Electronics trays hang from the end caps of round underwater housings, and each is wired outside its tube, held only by its cap. This part joins tray and cap at right angles. Datum: the line where the tray's face meets the cap's inner face, at mid-width.

- Cap: two M4 threads, ±20 across and 17 from the tray's face, with a 4 mm dowel midway between them.
- Tray: two M4 threads, ±20 across and 22 from the cap, with a 4 mm dowel midway. The tray's edge starts 2 to 12 from the cap.
- The heaviest tray weighs 5.5 kg loaded, with its centre 170 from the cap.
- Screws M4 × 12.
- Dry inside. 30 a year, one piece for all trays; only the heaviest has the dowels.

A length of extruded angle already has the shape. I saw 60 mm off a 30 × 30 × 4 section in 6061, drill it in a jig and tumble the edges. Inside a dry housing it needs no coating.

The worst moment comes on the bench, with the tray lying flat and held by its cap: 5.5 × 9.81 × 0.17 = 9.2 N m. Across its row of holes a leg has 47 mm of metal, so that is 9,200 / (47 × 4² / 6) = 73 MPa, and 4 mm is enough.

The 30 mm legs leave 8 mm or more from each hole's centre to the toe. The screws pass through clearance holes, so they can't locate the tray. A reamed 4.04 hole in each leg, midway between the screws, takes the dowel and centres tray and cap on each other.

CAD program (CadQuery, mm):

```python
"""Tray angle."""

import cadquery as cq

TRAY_ANGLE = (60, 30, 4)
TRAY_ANGLE_HOLES = (20, 22, 17)
TRAY_DOWEL = (4, 10)
CLEAR = {3: 3.4, 4: 4.5, 5: 5.5, 6: 6.6, 8: 9, 10: 11}


def drilled(plane, across, up, depth):
    """Two clearance holes for M4 screws, with a reamed dowel hole midway between them."""
    return (
        plane.pushPoints([(-across, up), (across, up)])
        .circle(CLEAR[4] / 2)
        .extrude(depth)
        .pushPoints([(0, up)])
        .circle((TRAY_DOWEL[0] + 0.04) / 2)
        .extrude(depth)
    )


length, leg, wall = TRAY_ANGLE
across, tray_drop, cap_reach = TRAY_ANGLE_HOLES

ANGLE_TO_TRAY = drilled(cq.Workplane("XZ", origin=(0, wall, 0)), across, -tray_drop, wall)
ANGLE_TO_CAP = drilled(cq.Workplane("XY", origin=(0, 0, -wall)), across, cap_reach, wall)

result = (
    cq.Workplane("YZ")
    .polyline([(0, 0), (leg, 0), (leg, -wall), (wall, -wall), (wall, -leg), (0, -leg)])
    .close()
    .extrude(length / 2, both=True)
    .cut(ANGLE_TO_TRAY)
    .cut(ANGLE_TO_CAP)
)
```
